- Covers the cable exit on top of a servo motor, presses its rubber seal and holds two leads against a 50 N pull.
- Datum: middle of the exit's front edge, on a flat metal top; y to the rear, z up.
- Leads: 5 mm across, with a 0.6 mm jacket round the cores, side by side at 5.6 mm pitch, centres at z 3.2, leaving to the front. Their jackets end at y 6.9.
- Wires drop through a window 9.2 mm wide, from y 7.5 to 14.5.
- Seal: a 0.9 mm gasket under the rim, to be squeezed by about a fifth, and a grommet across the leads, 21 mm wide and 6.5 mm high, from y 1.2 to 3.8.
- Two M2.5 threads at x ±8.8, y 8.8; the pan heads, 5 mm across and 2.1 mm high, must not stand proud.
- Room: 25 mm wide, 18 mm long, 10 mm high. The metal reaches 114 °C.

A shell with a grip, a seal face and screw seats in one piece suits moulding, and glass-filled PBT stays stiff on hot metal. The cap is 22.8 x 16.2 mm, its top at 7.2 mm, with 1.1 mm walls and a 0.9 mm roof.

Rubber can't both seal and hold, so I split the jobs. The hollow is 20.6 mm wide and squeezes the 21 mm grommet from the sides. Behind the grommet a bar crosses the cap with a saddle for each lead. It squeezes each lead by 0.6 mm, and by 1 mm under a tooth at each end of the saddle. That is more than the jacket's 0.6 mm wall, so the lead has to flatten as a whole; the teeth are blunt and stand only 0.4 mm beyond the saddle.

Two collars, 4.6 mm across, stand 0.7 mm below the rim and stop on the metal. They fix the gasket's squeeze at 0.2 mm however hard the screws are driven. The heads sit at 4.2 mm in slots open to the sides, 0.9 mm below the top. Both screws stay outside the sealed room.

CAD program (build123d, mm):

```python
"""Outlet cap."""

import math
from functools import cache
from build123d import *

DRAFT_PLASTIC = 1
OUTLET_W, OUTLET_L, OUTLET_H, OUTLET_REAR_R = 22.8, 16.2, 7.2, 3
OUTLET_SCREW_X, OUTLET_SCREW_Y, OUTLET_SLOT_W, OUTLET_SEAT = 8.8, 8.8, 6, 4.2
OUTLET_WALL = 1.1
OUTLET_ROOF = 0.9
OUTLET_SEAL_FITTED = 0.7
MOUTH_DRAFT = 4  # the mould shuts on the sides of the leads' mouth
LEAD_D = 5
LEAD_PITCH = 5.6
LEAD_HEIGHT = 3.2
GROMMET_TO = 3.8
OUTLET_STOP_D = 4.6  # two collars stop the cap on the metal top and set the squeeze of seal and leads
GRIP_TO = 6.2
GRIP_R = 2.6
GRIP_TOOTH_W = 0.7
GRIP_SQUEEZE = 0.6
GRIP_BITE = 0.4
SMALL_CLEAR = 2.8


def slope(angle):
    return math.tan(math.radians(angle))


def outline(points, plane=Plane.XY):
    """A polygon. A third number breaks that corner: a chamfer, or a radius if it is negative."""
    with BuildSketch(plane) as sketch:
        Polygon(*[p[:2] for p in points], align=None)
        for x, y, size in (p for p in points if len(p) > 2):
            corner = sketch.vertices().sort_by_distance((x, y, 0))[0]
            chamfer(corner, size) if size > 0 else fillet(corner, -size)
    return sketch.sketch


UPRIGHT = (Align.CENTER, Align.CENTER, Align.MIN)
OUTLET_SCREWS = [(side * OUTLET_SCREW_X, OUTLET_SCREW_Y) for side in (1, -1)]


def outlet_outline(inset=0.0):
    half, front, rear = OUTLET_W / 2 - inset, max(0.8 - inset, 0.3), OUTLET_REAR_R - inset
    return [(-half, inset, -front), (half, inset, -front), (half, OUTLET_L - inset, -rear), (-half, OUTLET_L - inset, -rear)]


@cache
def lead_grip():
    """The bar across the cap: a saddle for each lead, with a tooth at each end."""
    start, crown = GROMMET_TO + 0.1, LEAD_HEIGHT + LEAD_D / 2 - GRIP_SQUEEZE
    with BuildPart() as bar:
        with BuildSketch(Plane.XY.offset(OUTLET_H)):
            with Locations((0, start - 0.1)):
                Rectangle(OUTLET_W, GRIP_TO - start + 0.1, align=(Align.CENTER, Align.MIN))
        extrude(amount=LEAD_HEIGHT - OUTLET_H, taper=DRAFT_PLASTIC)
        for top, front, rear in ((crown - GRIP_BITE, 0, OUTLET_L), (crown, start + GRIP_TOOTH_W, GRIP_TO - GRIP_TOOTH_W)):
            with BuildSketch(Plane.XZ.offset(-front)):
                with Locations((LEAD_PITCH / 2, top - GRIP_R), (-LEAD_PITCH / 2, top - GRIP_R)):
                    Circle(GRIP_R)
            extrude(amount=front - rear, mode=Mode.SUBTRACT)
    return bar.part


def outlet_mouth():
    half, top = (LEAD_PITCH + LEAD_D) / 2, LEAD_HEIGHT + LEAD_D / 2 + 0.1
    foot = half + (top - OUTLET_SEAL_FITTED) * slope(MOUTH_DRAFT)
    return outline([(-foot, OUTLET_SEAL_FITTED), (foot, OUTLET_SEAL_FITTED), (half, top, -LEAD_D / 2), (-half, top, -LEAD_D / 2)], Plane.XZ)


@cache
def outlet_room():
    """The hollow of the cap, with the arched mouth through which both leads leave."""
    with BuildPart() as room:
        with BuildSketch(Plane.XY.offset(OUTLET_SEAL_FITTED)):
            add(outline(outlet_outline(OUTLET_WALL)))
            for x, y in OUTLET_SCREWS:
                with Locations((x * 1.5, y)):
                    SlotCenterToCenter(abs(x), OUTLET_SLOT_W + 1.8, mode=Mode.SUBTRACT)
        extrude(amount=OUTLET_H - OUTLET_ROOF - OUTLET_SEAL_FITTED, taper=DRAFT_PLASTIC)
        add(lead_grip(), mode=Mode.SUBTRACT)
        extrude(outlet_mouth(), OUTLET_WALL + 0.5, dir=(0, 1, 0))
    return room.part


with BuildPart() as cap:
    extrude(outline(outlet_outline(), Plane.XY.offset(OUTLET_SEAL_FITTED)), OUTLET_H - OUTLET_SEAL_FITTED, taper=DRAFT_PLASTIC)
    fillet(cap.edges().group_by(Axis.Z)[-1], 0.4)
    add(outlet_room(), mode=Mode.SUBTRACT)
    with BuildSketch(Plane.XY.offset(OUTLET_H)):
        with Locations(*[(x * 1.5, y) for x, y in OUTLET_SCREWS]):
            SlotCenterToCenter(OUTLET_SCREW_X, OUTLET_SLOT_W)
    extrude(amount=OUTLET_SEAT - OUTLET_H, taper=DRAFT_PLASTIC, mode=Mode.SUBTRACT)
    with Locations(*OUTLET_SCREWS):
        Cylinder(OUTLET_STOP_D / 2, OUTLET_SEAL_FITTED, align=UPRIGHT)
        Cylinder(SMALL_CLEAR / 2, OUTLET_SEAT, align=UPRIGHT, mode=Mode.SUBTRACT)

result = cap.part
```
